A carton stop hangs out of the way at a conveyor's end, and a user swings it up to catch cartons. Design the arm at each side; a bar 40 × 20 mm, welded between the two, does the catching.

Datum: the lower of two fixed pins. Both have 10 mm shoulders, with 12 mm between washer and head. The upper pin is 92 mm above.

- Stowed, the arm hangs from the lower pin.
- Raised, it must lock on both pins by its own weight, with the bar's middle 194 mm up.
- A bracket stands 28 mm from the pins' line, on the bed side.

A runaway carton puts 1,575 N on each arm at the bar, pushing away from the bed. Damp docks. 3,000 a year; no press tool.

The arm locks by dropping. Two slots, 11 mm wide, let it sink 18 mm along the pins. A 15 mm notch opens the upper slot to one edge. Swung up, the notch takes the upper pin; the arm then drops, the pin leaves the notch and the arm cannot swing back.

The notch cuts one side of the arm, so the 20 mm spine behind the slots carries the blow. At the upper pin, 102 mm below the bar's middle, that is 1,575 × 102 / 533 = 301 N/mm². It needs S355 and the full 8 mm, which still runs free between washer and head.

The blank is 40 mm wide and reaches 25.5 mm towards the bracket when stowed, so it swings clear as long as the user holds it out to the end of its slots. Laser cutting makes slots and notch in one go. Powder coat follows welding.

CAD program (CadQuery, mm):

```python
"""Stop arm. Hangs from the origin along +x. Swung up, the notch takes the upper pin and the arm drops along both slots."""

import cadquery as cq

PLAY = 0.1  # between a pin and each end of its slot
PIN_SPAN = 92
PIN_D = 10
ARM_W, ARM_T, ARM_L, ARM_TAIL, ARM_CORNER_R = 40, 8, 222, 14, 10
ARM_SLOT, ARM_SPINE, STOP_DROP, NOTCH_H, NOTCH_R = 11, 20, 18, 15, 3  # the spine is what stands behind the slots
ARM_OFFSET = ARM_SLOT / 2 + ARM_SPINE - ARM_W / 2  # from the line of the slots to the arm's middle
ARM_EDGE = ARM_OFFSET - ARM_W / 2  # the side the notch opens to

slots = (
    cq.Workplane("XY")
    .pushPoints([(STOP_DROP / 2, 0), (PIN_SPAN + STOP_DROP / 2, 0)])
    .slot2D(STOP_DROP + PIN_D + 2 * PLAY, ARM_SLOT)
    .extrude(ARM_T)
)

notch = (
    cq.Workplane("XY")
    .center(PIN_SPAN, ARM_SLOT / 2 - ARM_W / 2)
    .rect(NOTCH_H, ARM_W)
    .extrude(ARM_T)
    .edges("|Z")
    .fillet(NOTCH_R)
)

arm = (
    cq.Workplane("XY")
    .center((ARM_L - ARM_TAIL) / 2, ARM_OFFSET)
    .rect(ARM_TAIL + ARM_L, ARM_W)
    .extrude(ARM_T)
    .edges("|Z")
    .edges("<X")
    .fillet(ARM_CORNER_R)
    .cut(slots)
    .cut(notch)
)

# round the mouth of the notch
arm = (
    arm.edges("|Z")
    .edges(
        cq.selectors.BoxSelector(
            (PIN_SPAN - NOTCH_H, ARM_EDGE - 1, -1),
            (PIN_SPAN + NOTCH_H, ARM_EDGE + 1, ARM_T + 1),
        )
    )
    .fillet(NOTCH_R)
)

result = arm
```
